- Outlet on top of a squeegee bar, through which dirty water and air are sucked off the floor.
- The bar is aluminium, 20 mm thick and flat on top, with a 34 mm hole. Datum: the hole's centre at the bar's top.
- A rubber cuff on the suction hose is pushed on by hand. Its bore is 36 mm, its outside 50 mm, and it needs 30 mm of grip.
- The hose leaves upward and 12° to the rear, toward its opening in the machine's frame.
- A plate lies from 30 to 35 mm above the bar. The cuff stands in its 54 mm slot.
- The top must stay below 60 mm.
- Suction of 12 kPa pulls with about 14 N; the hose adds a light pull.
- 300 a year.

A short aluminium tube can be welded straight to the aluminium bar. It is sawn from stock with its foot mitred at 12°, so it stands flat on the bar and still points the hose where it has to go. A straight outlet would leave that bend to the hose.

The bore is 34 mm, like the hole below, so there is hardly a ledge where litter could catch. The outside is 38 mm. That stretches the 36 mm cuff by 2 mm, which grips without a clamp and still pulls off by hand.

The tube is 45 mm long on its axis: 30 mm for the cuff and 15 mm below it, which keeps the rubber off the weld. A 0.8 mm chamfer at the mouth starts the cuff.

The part in build123d (millimetres):

```python
"""Nozzle. Its mitred foot is welded onto the bar.

The origin is the hole's centre at the bar's top, but z runs up the tube's axis: here the bar's top is tilted by 12°, and rises toward +y, the rear.
"""

import math
from build123d import *

NOZZLE_D = 38
NOZZLE_BORE = 34
NOZZLE_H = 45
NOZZLE_LEAN = 12
Z = Vector(0, 0, 1)
TAP = "tap"
FINE = "fine"
PITCH = {3: 0.5, 4: 0.7, 5: 0.8, 6: 1, 8: 1.25, 12: 1.5, 16: 1.5, 20: 1.5, 22: 1.5, 24: 1.5, 30: 1.5}
FINE_PITCH = 1  # for fine threads; the nozzle has none


def tap_sizes(d, kind=TAP):
    """The pitch of a thread, and its drill."""
    pitch = FINE_PITCH if kind == FINE else PITCH[d]
    return pitch, round(d - pitch + 0.01, 1)


def tan(degrees):
    return math.tan(math.radians(degrees))


def outline(corners, inset=0):
    """A face through corners (u, v) or (u, v, radius), with all its edges moved in by inset."""
    points = [Vector(c[0], c[1]) for c in corners]
    sense = math.copysign(1, sum(a.cross(b).Z for a, b in zip(points, points[1:] + points[:1])))
    edges, ends = [], []
    for k, point in enumerate(points):
        before, after = (point - points[k - 1]).normalized(), (points[(k + 1) % len(points)] - point).normalized()
        point += Z.cross(before + after) * (sense * inset / (1 + before.dot(after)))
        turn = math.atan2(before.cross(after).Z, before.dot(after))
        radius = corners[k][2] - math.copysign(1, turn) * sense * inset if corners[k][2:] and corners[k][2] else 0
        run = max(radius, 0) * math.tan(abs(turn) / 2)
        ends.append((point - before * run, point + after * run))
        if run:
            edges.append(Edge.make_tangent_arc(ends[-1][0], before, ends[-1][1]))
    edges += [Edge.make_line(a[1], b[0]) for a, b in zip(ends, ends[1:] + ends[:1]) if (a[1] - b[0]).length > 1e-6]
    face = Face(Wire(edges))
    return face if face.normal_at().Z > 0 else -face


def bores(holes):
    """Cutters for holes (mouth, diameter, depth) that go in against the mouth's z. TAP or FINE after the depth: threaded so far, over a deeper pilot."""
    cutters = []
    for mouth, d, depth, *kind in holes:
        section = [(0, 2), (d / 2, 2), (d / 2, -depth), (0, -depth)]
        if kind in ([TAP], [FINE]) and d <= 12:
            pitch, drill = tap_sizes(d, *kind)
            core, floor = drill / 2, -depth - 2.5 * pitch
            section[3:] = [(core, -depth), (core, floor), (0, floor - core * tan(31))]
        cutters.append(turned(section).moved(mouth))
    return cutters


def chamfered(corners):
    """The points of an outline whose corners (u, v, size) are chamfered."""
    points = []
    for k, (u, v, *size) in enumerate(corners):
        ways = [(Vector(*corners[j % len(corners)][:2]) - Vector(u, v)).normalized() for j in (k - 1, k + 1)]
        points += [(u + way.X * size[0], v + way.Y * size[0]) for way in ways] if size else [(u, v)]
    return points


def turned(section):
    """A body of revolution about z, from its half section (r, z) or (r, z, chamfer)."""
    return Solid.revolve(Plane.XZ * outline(chamfered(section)), 360, Axis.Z)


def revolved(section, holes=()):
    """A turned piece: its half section revolved, then its holes."""
    with BuildPart() as piece:
        with BuildSketch(Plane.XZ):
            add(outline(chamfered(section)))
        revolve(axis=Axis.Z)
        if holes:
            add(bores(holes), mode=Mode.SUBTRACT)
    return piece.part


NOZZLE_FOOT = -math.ceil(NOZZLE_D / 2 * tan(NOZZLE_LEAN))  # the tube's end before it is mitred
NOZZLE_SECTION = [(NOZZLE_BORE / 2, NOZZLE_FOOT), (NOZZLE_D / 2, NOZZLE_FOOT), (NOZZLE_D / 2, NOZZLE_H, 0.8), (NOZZLE_BORE / 2, NOZZLE_H)]  # for a cuff of 36 bore

with BuildPart() as nozzle:
    add(revolved(NOZZLE_SECTION))
    split(bisect_by=Plane.XY.rotated((NOZZLE_LEAN, 0, 0)))

result = nozzle.part
```
